A cup encloses the underside of each drone motor. This ring closes the gap between the cup's rim and the turning rotor, against crop and fingers. Heights are from the rim.

- Cup: 132 mm outside, 128 mm inside. A groove inside it, 129 mm across, lies 3 to 4 mm below the rim.
- The arm's 48 mm tube enters through one side; its top is 1 mm below the rim.
- The rotor's drum is 112 mm across and begins 21 mm above the rim. It must never touch.
- Cooling air rises through the motor, inside the drum.
- It goes on and comes off by hand when a motor is changed.
- Vibration, rain and farm chemicals; no other load.
- 60,000 a year.

With no load but its own weight, the ring needs no screws: it snaps into the cup's groove. PA6 without glass is tough enough to be sprung in repeatedly, and moulding suits 60,000 a year.

A skirt reaches 5 mm into the cup. Its bead is 128.9 mm across and has to pass a bore of about 127.8 mm. That is 0.55 mm on the radius, or 0.9 % strain if the ring takes it all. The skirt is about 1.2 mm thick behind the bead so that it gives. Two slides form the bead in the tool.

Above the rim the ring continues the cup's 132 mm outside and slopes inward to a 114.4 mm opening, 20 mm up. The drum begins 1 mm higher and is 1.2 mm smaller in radius, so the gap is narrow but clear.

The skirt would hit the arm's tube, so a notch 34 to 39 mm wide is cut out of it on that side.

The part in build123d (millimetres):

```python
"""Pod collar. z = 0 is on the axis of the arm's tube, which enters from -x; the cup's rim is at z = 25."""

from functools import cache
from build123d import *

POD_R = 66
POD_RIM = 25
POD_TOP = 45
POD_WALL = 2
CUT = Mode.SUBTRACT
ALONG = Plane.YZ  # sketches in y and z; heights run toward +x


def polygon(points, radius=0):
    """Corners are (x, y), or (x, y, radius) if they have a radius of their own."""
    area = sum(a[0] * b[1] - a[1] * b[0] for a, b in zip(points, [*points[1:], points[0]]))
    face = Face(Wire.make_polygon([p[:2] for p in (points if area > 0 else points[::-1])]))
    for x, y, own in (p for p in points if len(p) == 3):
        face = face.fillet_2d(own, [face.vertices().sort_by_distance((x, y, 0))[0]])
    return face.fillet_2d(radius, face.vertices()) if radius else face


def prisms(sketch, start, end, draft=0, on=Plane.XY):
    """A sketch's faces, extruded from height start to end over a plane; they narrow by the draft on the way."""
    solids = []
    for face in sketch if isinstance(sketch, list) else [sketch]:
        solid = Solid.extrude(face, (0, 0, abs(end - start)))
        if draft:
            solid = solid.draft(solid.faces().sort_by(Axis.Z)[1:-1], Plane.XY, draft)
        solids.append(on.location * Pos(0, 0, start) * (solid if end > start else solid.mirror(Plane.XY)))
    return solids


def pocket(sketch, start, end, draft=0, on=Plane.XY):
    add(prisms(sketch, start, end, draft, on), mode=CUT)


def turned(profile, on=Plane.XY, radius=0):
    return on.location * Solid.revolve(Plane.XZ.location * polygon(profile, radius), 360, Axis.Z)


def spin(profile, on=Plane.XY, radius=0, mode=Mode.ADD):
    """Revolves a half section of (radius, height) points about the plane's normal."""
    add(turned(profile, on, radius), mode=mode)


@cache
def make_pod_collar():
    r, lip = POD_R, POD_R - POD_WALL - 0.15
    with BuildPart() as part:
        spin([(r, POD_RIM), (r - 0.3, POD_RIM + 4), (r - 6.5, POD_TOP), (r - 8.8, POD_TOP), (lip - 1.3, POD_RIM + 4), (lip - 1.2, POD_RIM - 5), (lip - 0.1, POD_RIM - 5),
              (lip + 0.6, POD_RIM - 3.8), (lip + 0.6, POD_RIM - 3), (lip, POD_RIM - 2), (lip, POD_RIM)])
        pocket(polygon([(-20, POD_RIM - 6), (20, POD_RIM - 6), (17, POD_RIM), (-17, POD_RIM)]), -r, -r + 10, on=ALONG)
    return part.part


result = make_pod_collar()
```
